This plate closes the rear of a small walking robot's torso and carries its battery. 1,000 a year, for dry classrooms. It must come off for service.

Datum: x from the middle toward the robot's left, z up from the floor.
- Ends of M3-threaded pins meet its front face at x 0 and ±30, z 57. The outer two take up to 11 N sideways when the drive stalls.
- The neck deck, 5 mm thick, ends here with two tabs 12 wide at x ±10, z 102.5 to 107.5. An M3 screw enters the deck at x 0, z 105.
- Behind it, on a 2.5 mm pad glued to this plate, is a battery holder, 116 g with cells. Its M2.5 screws (x ±15.2, z 73) take nuts 5 across flats and 2 high, hard to hold in a shut torso.
- A battery shelf has two tabs 12 x 2.5 at x ±15, z 42.75.
- A cable tie, 2.5 x 1, holds the battery wires at x 20, just under z 104.
- The head turns above z 117.

Every interface is a hole or slot in one plane, so a flat plate does it: 2.5 mm MDF, laser-cut and left bare.

The outline is 55 mm wide at the bottom, 78 at z 57 and 68 at the top, from z 38.5 to 109. It is widest at the outer pins, where at least 6 mm of sheet remains round each 3.2 mm hole to take the stall load.

The holder's nuts sit in hexagon holes 4.7 across flats and pull against the pad. They are thinner than the sheet, and the hexagon keeps them from turning when the screws are driven from outside. It also has to keep them in, as it is open to the front: from a hole 0.2 mm wider than the nuts, a screw could push them out into the torso. M2.5 nuts are 4.82 to 5 mm across flats, so this one is 0.12 to 0.3 mm too small for them, and the sheet grips them. A nut that slides in by hand shows that the hole is cut too wide.

The holder covers the pins' screws and so goes on after the plate. The nuts are therefore pressed in before the plate is fitted, with the pad already on and a block behind it: from the front, with a 4 mm flat punch, until they meet the pad. They stay there when the holder comes off for service.

Tab slots are 0.2 mm longer than the tabs. The deck's are 5.4 mm high for its 5 mm. Only 1.3 mm of sheet stays above them, so the plate should be pulled straight off the deck, not levered. The tie has a slot of 3 x 2 mm, 5 mm below the top edge.

The model, in CadQuery:

```python
"""Back, laid flat: y is the height above the floor, and the rear face is z = 0."""

import math

import cadquery as cq

T = 2.5  # MDF sheet
FIT = 0.2  # a slot over its tab
NUT_GRIP = 0.3  # a hexagon under the nut pressed into it
M3_HOLE = 3.2
TAB = 12
HIP_Z, LIFT_X = 57, 30  # height of the three pins, and x of the outer two
BELLY_LOW, BELLY_TOP, BELLY_R = 38.5, 109, 3
BELLY_LOW_W = 55
BELLY_HIP_W = 78
BACK_TOP_W = 68
DECK_Z, DECK_W = 105, 32
DECK_TABS = DECK_W - TAB
SHELF_Z = 41.5
SHELF_TABS = 30
HOLDER_L = 58
CELL_PITCH = 15.2
HOLDER_Z = SHELF_Z + T + HOLDER_L / 2
HOLDER_SCREWS = 2 * CELL_PITCH
HOLDER_NUT = 5
TIE_X, TIE_Z, TIE_W, TIE_T = 20, 104, 2.5, 1  # grips the holder's wires against the back's upper edge


def torso(top_w, deck_layers):
    half = [(BELLY_LOW_W / 2, BELLY_LOW), (BELLY_HIP_W / 2, HIP_Z), (top_w / 2, BELLY_TOP)]
    slot_z = DECK_Z + T - deck_layers * T / 2
    return (
        cq.Workplane("XY")
        .polyline(half + [(-x, z) for x, z in reversed(half)])
        .close()
        .extrude(T)
        .edges("|Z")
        .edges(">Y")
        .fillet(BELLY_R)
        .cut(
            cq.Workplane("XY")
            .pushPoints([(LIFT_X, HIP_Z), (-LIFT_X, HIP_Z)])
            .circle(M3_HOLE / 2)
            .pushPoints([(-DECK_TABS / 2, slot_z), (DECK_TABS / 2, slot_z)])
            .rect(TAB + FIT, deck_layers * (T + FIT))
            .extrude(T)
        )
    )


def holder_cuts():
    """Through back and pad: the slots of the shelf and of the cable tie"""
    return (
        cq.Workplane("XY")
        .pushPoints([(-SHELF_TABS / 2, SHELF_Z + T / 2), (SHELF_TABS / 2, SHELF_Z + T / 2)])
        .rect(TAB + FIT, T + FIT)
        .pushPoints([(TIE_X, TIE_Z - TIE_T)])
        .rect(TIE_W + 0.5, 2 * TIE_T)
        .extrude(T)
    )


pin_and_screw = (
    cq.Workplane("XY")
    .pushPoints([(0, HIP_Z), (0, DECK_Z)])
    .circle(M3_HOLE / 2)  # middle pin and deck screw
    .extrude(T)
)
holder_nuts = (
    cq.Workplane("XY")
    .pushPoints([(-HOLDER_SCREWS / 2, HOLDER_Z), (HOLDER_SCREWS / 2, HOLDER_Z)])
    .polygon(6, (HOLDER_NUT - NUT_GRIP) / math.cos(math.pi / 6))  # keeps the holder's nuts from turning and from dropping out
    .extrude(T)
)

back = torso(BACK_TOP_W, 2).cut(pin_and_screw).cut(holder_nuts).cut(holder_cuts())

result = back
```
